- Holds a soft lithium battery, 62 x 35 x 20 mm and 86 g, flat above a circuit board in a sealed box. Foam under the box's lid presses it down.
- Datum: middle of the battery, on the board's face; x along the battery.
- M3 threads under the board at (±37.5, 0).
- A thermal switch, 5.4 x 13.5 x 2.4 mm, lies on the board at (-20, -2). Its leads run 10.5 mm from its middle toward -y. A soft pad, 5.4 x 13.5 x 1 mm, lies on it and must touch the battery, squeezed by about a fifth.
- The battery's leads leave its -x end at y = 12.
- The battery gets changed when it ages. Ten a year.

The height of the floor is the one size that matters: the switch guards the charge, so its pad has to touch. Switch and pad stack to 3.4 mm, and a floor of 3.2 mm squeezes the 1 mm pad by 20%.

A window in the floor, 7.4 x 25 mm, clears the switch and its leads. The rest of the floor carries the battery.

Walls 10 mm high and 1.6 thick hold the pack sideways with 0.4 mm play all round. They end a third of the way up the pack, so it can be gripped and lifted out; the foam keeps it down. The wall at the -x end has a 10 mm gap for the leads.

Two feet, 2.6 mm thick, reach past the end walls, so their screws can be driven from above. It prints in PETG on its floor, without supports.

CAD program (OpenSCAD, mm):

```openscad
// Battery cradle.

$fn = 96;
eps = 0.01;

SIDES = [-1, 1]; // the -x end, the +x end
M3_CLEAR = 3.4;
CRADLE_BOLT_X = 37.5;
CRADLE_BOLTS = [for (e = SIDES) [e * CRADLE_BOLT_X, 0]];
BATTERY = [62, 35, 20];
BATTERY_LEAD_Y = 12;
FOOT_T = 2.6;
FOOT_D = 9;
CRADLE_WALL = 1.6;
CRADLE_FLOOR = 3.2;
CRADLE_PLAY = 0.4;
CRADLE_H = 10;
CRADLE_NOTCH = 10;
CUTOUT = [5.4, 13.5, 2.4];
CUTOUT_AT = [-20, -2];
CUTOUT_LEAD = 10.5;
CUTOUT_PLAY = 1;

long = BATTERY[0] + 2 * CRADLE_PLAY;
wide = BATTERY[1] + 2 * CRADLE_PLAY;

module rounded_rectangle(x, y, r) {
    offset(r = r)
        square([x - 2 * r, y - 2 * r], center = true);
}

module foot() {
    linear_extrude(FOOT_T)
        difference() {
            hull()
                for (p = CRADLE_BOLTS)
                    translate(p) circle(d = FOOT_D);
            for (p = CRADLE_BOLTS)
                translate(p) circle(d = M3_CLEAR);
        }
}

module cradle() {
    difference() {
        union() {
            linear_extrude(CRADLE_H)
                rounded_rectangle(long + 2 * CRADLE_WALL, wide + 2 * CRADLE_WALL, CRADLE_WALL);
            foot();
        }

        translate([-long / 2, -wide / 2, CRADLE_FLOOR])
            cube([long, wide, CRADLE_H]);

        // way out for the lead
        translate([-long / 2 - 1.5 * CRADLE_WALL, BATTERY_LEAD_Y - CRADLE_NOTCH / 2, CRADLE_FLOOR])
            cube([3 * CRADLE_WALL, CRADLE_NOTCH, CRADLE_H]);

        // window for the thermal switch and its leads
        translate([CUTOUT_AT[0], CUTOUT_AT[1], -eps])
            linear_extrude(CRADLE_FLOOR + 2 * eps)
                rounded_rectangle(CUTOUT[0] + 2 * CUTOUT_PLAY, 2 * (CUTOUT_LEAD + 2 * CUTOUT_PLAY), CUTOUT_PLAY);
    }
}

cradle();
```
